A rod is wanted to link an air piston to a vacuum valve's poppet, 200 a year. Set z = 0 at the floor of the poppet's socket, which is 8 mm in bore and 10 mm deep. A 3 mm pin, held in the poppet, crosses the socket at z = 5.

The piston's underside is at z = 37. The piston's floor is 3 mm thick, with a 5.3 mm hole; above it a nut with 8 mm of M5 thread clamps it.

Between them the rod slides in a fixed 8 mm bore through two O-rings, 8 × 2 mm. With the valve shut these touch the rod at z = 23.4 and 32.2. One holds vacuum, the other air at up to 6 bar. The stroke is 8 mm upwards. A spring pushes down through the rod with 175 N; the upward pull on the poppet is 42 N.

Two O-rings rub on this rod, so its surface matters most. Bright stainless bar, ground to 7.94 mm, gives 0.06 mm of play in the guide and needs no plating that could wear off. Only the ends are turned.

The lower end is plain and stands on the socket's floor, so the spring's 175 N goes straight through. At the cross hole that is about 7 MPa. The hole is 3.2 mm, loose on the 3 mm pin, so that the pin goes in without exact alignment. At full stroke the lower O-ring touches at z = 15.4, well above the hole's top at 6.6, and is never cut by it.

At z = 37 the rod steps down to an M5 end, 10 mm long. The shoulder carries the piston; 3 mm of the end passes its floor and 7 mm enters the nut without reaching the end of its thread.

CAD program (OpenSCAD, mm):

```openscad
/* Stem. */

$fn = 96;

SLIP = 0.1;
EDGE = 0.4;
LEAD = 0.7;
SEAT_Z = 206;
POPPET_FLOOR = 10;
PIN_D = 3;
PIN_UP = 5;
STEM_D = 8;
STEM_PLAY = 0.06;
STEM_M = 5;
STEM_STUD = 10;
PISTON_Z = 253;

STEM_L = PISTON_Z - SEAT_Z - POPPET_FLOOR;

d = STEM_D - STEM_PLAY;
top = STEM_L + STEM_STUD;

module turned_stem() {
    rotate_extrude()
        polygon([
            [0, 0],
            [d / 2 - EDGE, 0],
            [d / 2, EDGE],
            [d / 2, STEM_L - EDGE],
            [d / 2 - EDGE, STEM_L],
            [STEM_M / 2, STEM_L],
            [STEM_M / 2, top - LEAD],
            [STEM_M / 2 - LEAD, top],
            [0, top]
        ]);
}

module pin_hole(depth = 6) {
    translate([0, 0, PIN_UP])
        rotate([90, 0, 0])
            cylinder(d = PIN_D + 2 * SLIP, h = 2 * depth, center = true);
}

difference() {
    turned_stem();
    pin_hole();
}
```
